- A swinging weight, one on each side of a floor grinder. Turned by hand from back to forward, it moves load on to the grinding discs.
- It must give about 135 N m about its pivot when level.
- Pivot: a fixed 30 mm pin, square to the frame's side plate, with a flanged bush (36 mm outside, flange 44 × 4 mm) in each face of the weight. The pin leaves 74 mm between the side plate and its end washer: 65 mm for the hub, 8 mm for the two flanges and 1 mm of end float.
- On a line through the pivot: 125 mm toward the load, an M20 × 1.5 spring plunger with a 37 mm high knob enters holes in the side plate; 75 mm the other way, a 20 mm press-fit stud, seated 36 mm deep, takes a gas spring and the end stops.
- Outboard limit: the tyre's outer face, 123 mm from the side plate.
- The operator needs some 80 N at the grip, with gloved fingers behind it.
- Outdoor storage, slurry, knocks. 800 a year.

Mass in little room, 800 times a year, points to cast iron in sand moulds. About 6.8 dm³ at 7.2 kg/dm³ gives 49 kg. With its centre some 280 mm from the pivot, that makes 135 N m.

Most of the metal therefore sits in a block from 170 to 525 mm out, up to 270 mm wide and 69 mm thick. A thinner arm leads back to the pivot. Only the hub reaches in to the bushes. The rest stands 21 mm further out, which leaves room for fingers behind the grip, a 38 × 116 mm slot centred 476 mm from the pivot.

The plunger sits in a recess of the arm, so its knob ends level with the arm's face and is not knocked off. The walls taper so that the pattern draws.

Only what must fit is machined: the hub's faces, the 36 mm bore, the plunger's thread and seat, and the 20 mm stud seat. The rest is powder coated as cast.

The model, in FreeCAD:

```python
"""Weight. The origin lies on the pivot's axis, in the hub's inboard face, 4.5 mm off the side plate; z points outboard."""

import math
import FreeCAD as App
import Part
from FreeCAD import Vector

LEAD_IN = 0.5
DRAFT = 2


def polar(r, angle, centre, z):
    return Vector(centre[0] + r * math.cos(math.radians(angle)), centre[1] + r * math.sin(math.radians(angle)), z)


def corners(x, y, centre=(0, 0)):
    return [(centre[0] + i * x, centre[1] + j * y) for i, j in ((1, 1), (-1, 1), (-1, -1), (1, -1))]


BUSH = (36, 26, 44, 4)
LOCK_BOSS_L = 25
WEIGHT_T = 65
WEIGHT_LOCK = 125
WEIGHT_STOP = 75
WEIGHT_FACE, WEIGHT_TOP, HAND_HOLD = 21, 90, (476, 38, 116)  # but for its hub it stands 25 off the side plate, which leaves room for fingers
WEIGHT_ARM_EDGE, WEIGHT_EDGE = ((-108, 32), (-20, 58), (300, 58)), ((170, 72), (228, 135), (470, 135), (525, 57))
STUD_D = 20
STUD_DEPTH = 36


def rounded(points, z):
    """A closed wire at height z through corners (x, y, radius)."""
    ends = []
    for a, b, c in zip(points[-1:] + points, points, points[1:] + points[:1]):
        at, r = Vector(b[0], b[1], z), b[2]
        back = (Vector(a[0], a[1], z) - at).normalize()
        on = (Vector(c[0], c[1], z) - at).normalize()
        half = math.acos(back.dot(on)) / 2
        ends.append((at + back * (r / math.tan(half)),
                     at + (back + on).normalize() * (r * (1 / math.sin(half) - 1)),
                     at + on * (r / math.tan(half))))
    edges = []
    for here, following in zip(ends, ends[1:] + ends[:1]):
        edges.append(Part.Arc(*here).toShape())
        edges.append(Part.LineSegment(here[-1], following[0]).toShape())
    return Part.Wire(edges)


def band(wheels, z):
    """A band at height z round wheels (centre, radius), taken anticlockwise."""
    ways = []
    for (a, ra), (b, rb) in zip(wheels, wheels[1:] + wheels[:1]):
        ways.append(math.degrees(math.atan2(b[1] - a[1], b[0] - a[0]) - math.acos((ra - rb) / math.dist(a, b))))
    edges = []
    for k, (centre, r) in enumerate(wheels):
        sweep = (ways[k] - ways[k - 1]) % 360
        edges.append(Part.Arc(*(polar(r, ways[k - 1] + sweep * f, centre, z) for f in (0, 0.5, 1))).toShape())
        following = wheels[(k + 1) % len(wheels)]
        edges.append(Part.LineSegment(polar(r, ways[k], centre, z), polar(following[1], ways[k], following[0], z)).toShape())
    return Part.Wire(edges)


def inset_line(line, t):
    """The corners of a closed line, moved by t to its left."""
    points = [Vector(x, y, 0) for x, y in line]
    moved = []
    for before, at, after in zip(points[-1:] + points, points, points[1:] + points[:1]):
        a, b = (at - before).normalize(), (after - at).normalize()
        p = at + Vector(-a.y - b.y, a.x + b.x, 0) * (t / (1 + a.dot(b)))
        moved.append((p.x, p.y))
    return moved


def round_bar(d, z0, z1, x=0):
    return Part.makeCylinder(d / 2, z1 - z0, Vector(x, 0, z0))


def cone(d0, z0, d1, z1, x=0):
    return Part.makeCone(d0 / 2, d1 / 2, z1 - z0, Vector(x, 0, z0))


def boss(d, root, top):
    """A cast boss of diameter d at the root."""
    return cone(d, root, d - 2 * (top - root) * math.tan(math.radians(DRAFT)), top)


def seat(d, mouth, floor):
    """A bored seat with a lead-in."""
    return [round_bar(d, mouth, floor), cone(d + 2 * LEAD_IN, mouth, d, mouth + LEAD_IN)]


def drilled(d, mouth, floor, x):
    """A blind hole that ends in the drill's point."""
    return [round_bar(d, mouth, floor, x), cone(d, floor, 0, floor + 0.3 * d, x)]


def reamed(d, mouth, floor, x):
    """A blind hole whose reamer stops 1 short of the drill's point."""
    return [round_bar(d, mouth, floor - 1, x)] + drilled(d - (0.25 if d > 13 else 0.2), mouth, floor, x)


def weight_casting():
    """x runs from the pivot to the hand hold; the lock's knob lies in a recess of the arm, whose tail carries the gas spring's stud."""
    def outline(edge, z, inset):
        loop = [*((u, -v) for u, v in edge), *edge[::-1]]
        return rounded([(*p, 20) for p in inset_line(loop, inset)], z)

    def recess(z, grow):
        return rounded([(WEIGHT_LOCK + u * (28 + grow), v * (28 + grow), 8 + grow / 2) for u, v in corners(1, 1)], z)

    def hand_hold(z, grow):
        middle, width, length = HAND_HOLD
        return rounded([(*p, 14 + grow) for p in corners(width / 2 + grow, length / 2 + grow, (middle, 0))], z)

    def hub(z, inset):
        return band([((-WEIGHT_STOP, 0), 28 - inset), ((0, 0), 44 - inset), ((WEIGHT_LOCK, 0), 28 - inset), ((0, 0), 44 - inset)], z)

    def loft(wires):
        return Part.makeLoft(wires, True, True)

    arm_top, floor = WEIGHT_T - 3, LOCK_BOSS_L + 2
    casting = loft([outline(WEIGHT_ARM_EDGE, WEIGHT_FACE, 0), outline(WEIGHT_ARM_EDGE, arm_top, 2)])
    casting = casting.fuse(loft([outline(WEIGHT_EDGE, WEIGHT_FACE, 0), outline(WEIGHT_EDGE, WEIGHT_TOP - 12, 3), outline(WEIGHT_EDGE, WEIGHT_TOP, 12)]))
    casting = casting.fuse(loft([hub(WEIGHT_FACE, 0), hub(0, 1)]))
    casting = casting.fuse(boss(64, arm_top, WEIGHT_T)).removeSplitter()
    casting = casting.cut(loft([recess(z, 0.4 * (z - floor)) for z in (floor, arm_top)]))
    return casting.cut(loft([hand_hold(z, (z - WEIGHT_FACE) / 20) for z in (WEIGHT_FACE, WEIGHT_TOP)]))


weight = weight_casting()
for tool in [
    *seat(BUSH[0], 0, WEIGHT_T),
    cone(BUSH[0], WEIGHT_T - LEAD_IN, BUSH[0] + 2 * LEAD_IN, WEIGHT_T),
    round_bar(20, 0, WEIGHT_T, WEIGHT_LOCK),
    round_bar(36, LOCK_BOSS_L, WEIGHT_T, WEIGHT_LOCK),
    *reamed(STUD_D, 0, STUD_DEPTH + 5, -WEIGHT_STOP),
]:
    weight = weight.cut(tool)

result = weight
Part.show(result)
```
